A wire antenna runs crosswise under the nose of a small quadcopter, 13 mm above the ground, and this part holds its middle. Datum: the wire's centre, x along the wire, y forward, z up.

The antenna is a 3.3 mm wire with a feed block 13 x 5 x 4.6 mm (x, y, z), plus a 0.7 mm crown on top that reaches z 3. A 1.1 mm lead leaves rearward at z 1. The frame's plate has its underside at z 3 and ends at y -6. Two M3 screws go up through it at (±12.3, -16).

A separate keeper closes the part from below. It is 13 mm wide and 2.4 mm thick, runs from y 2.5 back to -8.8, and seats at z -2.3 on two 2.2 mm tapping screws at (±3.7, -5.6). The antenna weighs only 3.5 g, but long grass drags at everything down here. Yearly need: 10,000.

Wire, block and lead can all go in from below, so every slot opens downward and the mould needs no slides. PA6 is tough enough for the grass and holds a tapping screw.

The body is 30 mm long and 9 mm deep, with cut corners. It ends at z -3.8, which leaves 9.2 mm over the ground. The wire lies under an arch 3.5 mm wide, with a flared mouth. The feed block has a window with 0.2 mm of clearance, drafted both ways. A 2.4 mm groove leads the coaxial lead back.

A tongue 2.5 mm thick reaches under the plate to the two M3 screws. Its holes are 4.42 mm, for pressed-in steel sleeves, so the nylon carries no clamping load. The keeper's seat is sunk into the body, and 5.2 mm bosses with 1.8 mm pilot holes give its screws enough depth.

The part in build123d (millimetres):

```python
"""Front holder."""

import math
from build123d import *

LOW = (Align.CENTER, Align.CENTER, Align.MIN)
SIDES = (1, -1)
GAP = 0.2
DRAFT = 1
BOTTOM_T = 3
BOTTOM_Z = 16
ARM_Z = BOTTOM_Z + BOTTOM_T
FRONT_POST = (12.3, -79)
EDGE_CHAMFER = 0.5
GUARD_FLOOR = 16.5
LEAD_IN = 0.6
SLEEVE_D = 4.5
SLEEVE_L = ARM_Z - GUARD_FLOOR
SLEEVE_HOLE = SLEEVE_D - 0.08
DIPOLE_Y = 95
DIPOLE_Z = 13
WIRE_D = 3.3
FEED = (13, 5, 4.6)
HOLDER_W, HOLDER_L, HOLDER_Z, HOLDER_CORNER, TONGUE_T, TONGUE_RIM = 30, 9, 9.2, 1.8, SLEEVE_L, 4.3
GROOVE_W, GROOVE_Z = 2.4, DIPOLE_Z + 1
KEEPER_W = 13
KEEPER_T = 2.4
KEEPER_SEAT = -FEED[2] / 2
KEEPER_SCREWS = [(s * 3.7, -5.6) for s in SIDES]
KEEPER_PILOT = 1.8
KEEPER_BOSS = 5.2


def outline(corners):
    """A face through corners (x, y, radius)."""
    with BuildSketch() as face:
        Polygon(*[c[:2] for c in corners], align=None)
        for x, y, *radius in corners:
            if radius and radius[0]:
                fillet(face.vertices().sort_by_distance((x, y, 0))[0], radius[0])
    return face.sketch


def about_y(half):
    return half + [(-x, *rest) for x, *rest in reversed(half)]


def about_x(half):
    return half + [(x, -y, *rest) for x, y, *rest in reversed(half)]


def at_height(z):
    return Plane.XY.offset(z)


def lean(height):
    """How far the draft moves a wall over this height."""
    return abs(height) * math.tan(math.radians(DRAFT))


def inset(corners, by):
    """The corners of an outline whose sides have moved in by so much; the radii follow."""
    points, moved = [Vector(*c[:2]) for c in corners], []
    sense = math.copysign(1, sum(a.cross(b).Z for a, b in zip(points, points[1:] + points[:1])))
    for before, here, after, corner in zip(points[-1:] + points, points, points[1:] + points[:1], corners):
        a, b = (Vector(0, 0, sense).cross(side.normalized()) for side in (here - before, after - here))
        place, radius = here + (a + b) * (by / (1 + a.dot(b))), sum(corner[2:])
        moved.append((place.X, place.Y, radius and radius - by * math.copysign(1, sense * a.cross(b).Z)))
    return moved


def drafted(corners, plane, height, narrowing=1):
    """A prism on a plane, whose sides lean in by the draft (or out, if narrowing is negative)."""
    with BuildPart() as prism:
        for at, by in ((0, 0), (height, narrowing * lean(height))):
            with BuildSketch(plane.offset(at)):
                add(outline(inset(corners, by)))
        loft(ruled=True)
    return prism.part


def dipole_holder(post_x, post_y, rise):
    """About the dipole's middle, the aircraft toward -y. Two post screws hold its tongue under the bottom plate."""
    top, low, reach = BOTTOM_Z - DIPOLE_Z, HOLDER_Z - DIPOLE_Z, abs(post_y) - DIPOLE_Y
    window, slot, under = FEED[1] / 2 + GAP, WIRE_D / 2 + 0.1, top - TONGUE_T
    block = about_x(about_y([(HOLDER_W / 2, HOLDER_L / 2 - HOLDER_CORNER), (HOLDER_W / 2 - HOLDER_CORNER, HOLDER_L / 2)]))
    oblong = lambda x, y: about_x(about_y([(x, y)]))
    with BuildPart() as holder:
        add(drafted(block, at_height(top - EDGE_CHAMFER), low + EDGE_CHAMFER - top))
        with BuildPart() as cap:
            with BuildSketch(at_height(top - 2 * EDGE_CHAMFER)):
                add(outline(block))
            extrude(amount=rise + 2 * EDGE_CHAMFER)
            chamfer(cap.edges().group_by(Axis.Z)[-1], EDGE_CHAMFER)
            split(bisect_by=at_height(top - EDGE_CHAMFER))
        with BuildSketch(at_height(under)):
            add(outline(about_y([(post_x + TONGUE_RIM, reach - TONGUE_RIM, 3.8), (post_x + TONGUE_RIM, reach + 3, 2), (HOLDER_W / 2 - 2.5, -HOLDER_L / 2 + 1)])))
        extrude(amount=TONGUE_T)
        # Seat for the keeper, and the bosses of its screws
        with Locations(*[(x, y, KEEPER_SEAT) for x, y in KEEPER_SCREWS]):
            Cone(KEEPER_BOSS / 2, KEEPER_BOSS / 2 + lean(under - KEEPER_SEAT), under - KEEPER_SEAT, align=LOW)
        with Locations((0, window, KEEPER_SEAT)):
            Box(KEEPER_W + 2 * GAP, HOLDER_L, KEEPER_T, align=(Align.CENTER, Align.MAX, Align.MAX), mode=Mode.SUBTRACT)
        with Locations(*KEEPER_SCREWS):
            Hole(KEEPER_PILOT / 2)
        # Window for the feed block; the slots for the wire and for the coaxial lead open downward
        add(drafted(oblong(FEED[0] / 2 + GAP, window), at_height(top - EDGE_CHAMFER), low - top, -1), mode=Mode.SUBTRACT)
        add(drafted(oblong(FEED[0] / 2 + GAP, window), at_height(top - EDGE_CHAMFER), top, -1), mode=Mode.SUBTRACT)
        with BuildSketch(Plane.YZ):
            Circle(slot)
            add(outline(about_y([(slot + LEAD_IN, low), (slot + lean(low), low + LEAD_IN), (slot, 0)])))
        extrude(amount=HOLDER_W, both=True, mode=Mode.SUBTRACT)
        add(drafted([(s * GROOVE_W / 2, y) for s, y in ((-1, 0), (1, 0), (1, -HOLDER_W), (-1, -HOLDER_W))], at_height(GROOVE_Z - DIPOLE_Z + 0.7), -HOLDER_L, -1), mode=Mode.SUBTRACT)
        with Locations(*[(s * post_x, reach) for s in SIDES]):
            Hole(SLEEVE_HOLE / 2)
    return holder.part


result = dipole_holder(*FRONT_POST, rise=1)
```
